On a valve's top flange, this part holds the hand lever at its settings, in steps of 15 degrees or finer from shut (0) to open (90, anticlockwise), and stops it at both ends. From the stem's axis and the flange's face: the flange is 90 mm across, with a 55 mm recess 3 deep and 9 mm holes on a 70 mm circle, of which those at 135 and 315 degrees are free for M8 bolts; the lever's hub, 20 mm over its corners, passes through the middle, and its 92 mm cover starts 8.5 mm up and is hollow inside radius 43, up to 12.5 mm, which leaves room for bolt heads. The lever's latch nose, 4.2 mm wide, reaches in to radius 41 and leaves outward and down, pressing sideways with up to 0.86 kN; a stop lug opposite, 11 mm long and 6 wide at its tip, hangs to 4.5 mm at radius 32 and brings 1.2 kN. 10,000 a year, outdoors.

Notches, scale and stops in one piece call for a die casting: aluminium A380, powder coated, from a two-part die.

The plate is 92 mm across and 8 thick. Nine notches give steps of 11.25 degrees. They are 5.2 mm wide, which leaves the nose 0.5 mm on each side, and chamfered mouths lead it in. The notch floor slopes outward toward the underside; this follows the nose's path and braces the teeth. The full side load still brings a tooth's root to about 150 MPa, near yield, so it needs a test, as do the stops.

The top is cored out to a 3 mm floor with ribs. Two ribs are the stops, placed 0.3 degrees beyond the end notches so that the nose always drops in. Hexagonal pockets keep the M8 heads from turning. A ring below, 54.4 mm across, centres the plate in the recess. Scale marks lie opposite the notches.

The model, in CadQuery:

```python
"""Notch plate."""

from math import radians, sqrt, tan
import cadquery as cq

BOLT_CIRCLE = 70
RECESS_D = 55
DRAFT = 2
PLATE_D, PLATE_T = 92, 8
POSITIONS, STROKE = 9, 90  # both ends counted
NOTCH_W, NOTCH_FLOOR, NOTCH_MOUTH = 5.2, 41, 0.8  # the lever hides the notches
RAMP = [(NOTCH_FLOOR + 0.1, 5), (44.5, 1)]  # the floor slopes along the nose's swing and braces the teeth
TICK_W, TICK_DEPTH = 1, 0.5
TRAY_D, TRAY_HUB_D, PLATE_HOLE, SPIGOT_H = 79, 28, 22, 2
TRAY_SHIFT = 1.5  # away from the notches
HEAD_AF, HEAD_SEAT, HEAD_HOLE = 14.2, 5, 8.5  # pockets for ISO 4017 M8 heads
STOP_W = 7
WALL, POCKET_DRAFT = 3, 5
LEAN = tan(radians(DRAFT))
RIM = PLATE_D / 2


def cone(bottom_r, top_r, height):
    """A cone that stands on the origin."""
    return cq.Workplane(obj=cq.Solid.makeCone(bottom_r, top_r, height))


def around(body, radius, start, angle, count):
    """Copies of a body, turned about the plate's axis."""
    shape = body.val()
    return cq.Workplane("XY").polarArray(radius, start, angle, count).eachpoint(lambda loc: shape.moved(loc))


def at_plate_bolts(body):
    """Copies of a body at the plate's two bolts."""
    return around(body, BOLT_CIRCLE / 2, 135, 360, 2)


def make_tray():
    """The pockets in the notch plate's top; two of the ribs between them stop the lever's lug."""
    lean = PLATE_T * tan(radians(POCKET_DRAFT))
    rib = cq.Workplane("XY").rect(WALL + 2 * lean, PLATE_D).extrude(2 * PLATE_T, taper=POCKET_DRAFT)
    hub_r, pad_r = TRAY_HUB_D / 2, HEAD_AF / 2 + WALL
    return (
        cone(TRAY_D / 2 - lean, TRAY_D / 2, PLATE_T)
        .translate((TRAY_SHIFT, 0, WALL))
        .rotate((0, 0, 0), (0, 0, 1), 180 + STROKE / 2)
        .cut(around(rib, (STOP_W + WALL) / 2, 0, 90, 2))
        .cut(cone(hub_r + lean, hub_r - lean, 2 * PLATE_T))
        .cut(at_plate_bolts(cone(pad_r + lean, pad_r - lean, 2 * PLATE_T)))
        .edges("not >Z")
        .fillet(1)
    )


def floor_at(z):
    """The radius of a notch's drafted floor at a height."""
    return NOTCH_FLOOR + (PLATE_T - z) * LEAN


def make_flanks(width):
    """The room between two flanks, so wide at the plate's upper edge; it narrows inward and downward by the draft."""
    reach = 20
    spread = reach * sqrt(2) * LEAN
    narrow, wide = width / 2 - spread, width / 2 + spread
    return (
        cq.Workplane(cq.Plane(origin=(RIM, 0, PLATE_T), xDir=(1, 0, 1), normal=(1, 0, -1)))
        .workplane(offset=-reach)
        .polyline([(-reach, -narrow), (reach, -wide), (reach, wide), (-reach, narrow)])
        .close()
        .extrude(2 * reach)
    )


def make_notch():
    """The room that the lever's latch nose lies in."""
    top, out = PLATE_T + 2, RIM + 2
    return (
        cq.Workplane("XZ", origin=(0, NOTCH_W, 0))
        .polyline([(floor_at(top), top), *RAMP, (RAMP[1][0] + 0.1, -2), (out, -2), (out, top)])
        .close()
        .extrude(2 * NOTCH_W)
        .edges("|Y")
        .edges(cq.selectors.BoxSelector((NOTCH_FLOOR, -1, 0), (RIM, 1, PLATE_T)))
        .fillet(1)
        .intersect(make_flanks(NOTCH_W))
        .faces(">Y or <Y")
        .edges()
        .fillet(0.5)
    )


def make_head():
    """The pocket of a bolt's head, with a flat towards the plate's axis."""
    flat = HEAD_AF / 2
    half_side = flat / sqrt(3)
    return (
        cq.Workplane("XY", origin=(0, 0, PLATE_T + 1))
        .polyline([
            (flat, -half_side),
            (flat, half_side),
            (0, 2 * half_side),
            (-flat, half_side),
            (-flat, -half_side),
            (0, -2 * half_side),
        ])
        .close()
        .extrude(HEAD_SEAT - PLATE_T - 1, taper=POCKET_DRAFT)
    )


def make_bolt_core():
    """A bolt's hole in the plate, narrowest under the head."""
    return cone(HEAD_HOLE / 2 + HEAD_SEAT * tan(radians(POCKET_DRAFT)), HEAD_HOLE / 2, HEAD_SEAT)


def make_notch_plate_casting():
    """The notch plate as it leaves the die, parted at its underside."""
    plate = (
        cone(RIM, RIM - PLATE_T * LEAN, PLATE_T)
        .rotate((0, 0, 0), (0, 0, 1), -STROKE / 2)
        .cut(around(make_notch(), 0, 0, STROKE, POSITIONS))
    )
    # The notches' mouths, without the seam of the rim
    plate = (
        plate.edges()
        .filter(lambda e: e.BoundingBox().zlen > PLATE_T - 1 and e.Center().y > -RIM / 2)
        .chamfer(NOTCH_MOUTH)
    )
    # Scale, opposite the notches
    plate = plate.cut(around(make_tick(), RIM - PLATE_T * LEAN - TICK_DEPTH, 180, STROKE, POSITIONS))
    # Pockets, and seats that keep the bolts' heads from turning
    plate = plate.cut(make_tray()).cut(at_plate_bolts(make_head()))
    # Spigot ring for the F07 recess
    r = RECESS_D / 2 - 0.3
    spigot = (
        cq.Workplane("XZ")
        .polyline([(r, 1), (r - 0.3, -SPIGOT_H), (r - WALL, -SPIGOT_H), (r - WALL - 0.3, 1)])
        .close()
        .revolve(360, (0, 0, 0), (0, 1, 0))
        .faces("<Z")
        .edges()
        .fillet(0.5)
    )
    plate = (
        plate.union(spigot)
        .edges(cq.selectors.BoxSelector((-r - 1, -r - 1, -0.1), (r + 1, r + 1, 0.1), boundingbox=True))
        .fillet(0.5)
    )
    # Cored holes
    spread = PLATE_T * tan(radians(POCKET_DRAFT))
    return (
        plate.cut(cone(PLATE_HOLE / 2 - 0.4 - spread, PLATE_HOLE / 2 - 0.4, PLATE_T))
        .cut(at_plate_bolts(make_bolt_core()))
    )


def make_tick():
    """A scale mark, from its root outward."""
    return (
        cq.Workplane("XY", origin=(0, 0, 1))
        .polyline([(0, -TICK_W / 4), (4 * TICK_DEPTH, -TICK_W), (4 * TICK_DEPTH, TICK_W), (0, TICK_W / 4)])
        .close()
        .extrude(PLATE_T)
    )


result = make_notch_plate_casting().cut(cq.Workplane("XY").circle(PLATE_HOLE / 2).extrude(PLATE_T))
```
